Origin: the middle of a steel reservoir's flat top, x toward the service opening, z up. A 12 V battery stands here, 166 mm along x, 175 mm along y, 9.1 kg, and must be located so that it cannot walk. It is changed by hand, drawn out toward +x. Its body is 123 mm high, and a foam pad above it has its lower face at z = 124; the battery should press that in by about 1 mm. A 25 mm webbing strap goes round battery and tray together, its lower edge 22 mm above the battery's underside. A second band with the hand loop starts 75 mm above the underside and must stay free. Frame plates pass at y = ±101. The lifter can hang 25 degrees out of plumb, when the battery pushes sideways with 38 N. The reservoir is mild steel and is galvanised after fabrication. 300 a year.

Three low walls and an open front do the job: the battery slides out toward +x and is stopped on the other sides. I fold the tray from one 2 mm laser-cut blank of S235, which can be welded to the reservoir before galvanising.

The floor's 2 mm lifts the battery's top to 125 mm, so the pad is pressed in by the 1 mm asked for. The walls are 55 mm high. The strap lies between 24 and 49 mm, wholly against them, and the hand band at 77 mm stays clear.

Inside, there is 2 mm of play at both sides and at the back. Over its walls the tray is 183 mm wide, inside the 202 mm between the frame plates. The rear corners are notched 6 mm so that the three folds do not meet. A 126 x 135 mm opening in the floor saves 0.27 kg and leaves a rim about 20 mm wide under the battery.

CAD program (CadQuery, mm):

```python
"""Battery tray."""

import math

import cadquery as cq

BATTERY_X = 166
BATTERY_Y = 175
TRAY_T = 2
TRAY_H = 55


def flange(start, out, normal, length, t, leg, r=None):
    """A square fold along the sheet's inner edge from start; leg is its outside length, r its inside radius."""
    r = r or t
    c = math.sqrt(0.5)
    return (
        cq.Workplane(cq.Plane(origin=start, xDir=out, normal=normal))
        .moveTo(0, -t)
        .threePointArc(((r + t) * c, r - (r + t) * c), (r + t, r))
        .lineTo(r + t, leg - t)
        .lineTo(r, leg - t)
        .lineTo(r, r)
        .threePointArc((r * c, r - r * c), (0, 0))
        .close()
        .extrude(length)
    )


back, front, side = -BATTERY_X / 2, BATTERY_X / 2 - 3, BATTERY_Y / 2

base = (
    cq.Workplane("XY")
    .polyline([
        (back, 6 - side),
        (back + 6, 6 - side),
        (back + 6, -side),
        (front, -side),
        (front, side),
        (back + 6, side),
        (back + 6, side - 6),
        (back, side - 6),
    ])
    .close()
    .extrude(TRAY_T)
    .edges("|Z")
    .edges(cq.selectors.BoxSelector((back + 5, 5 - side, -1), (back + 7, side - 5, TRAY_T + 1)))
    .fillet(2)
)
opening = (
    cq.Workplane("XY")
    .rect(BATTERY_X - 40, BATTERY_Y - 40)
    .extrude(TRAY_T)
    .edges("|Z")
    .fillet(15)
)

side_wall = flange((back + 6, side, TRAY_T), (0, 1, 0), (1, 0, 0), front - back - 6, TRAY_T, TRAY_H)
back_wall = flange((back, 6 - side, TRAY_T), (-1, 0, 0), (0, 1, 0), 2 * (side - 6), TRAY_T, TRAY_H)

result = (
    base.cut(opening)
    .union(side_wall)
    .union(side_wall.mirror("XZ"))
    .union(back_wall)
)
```
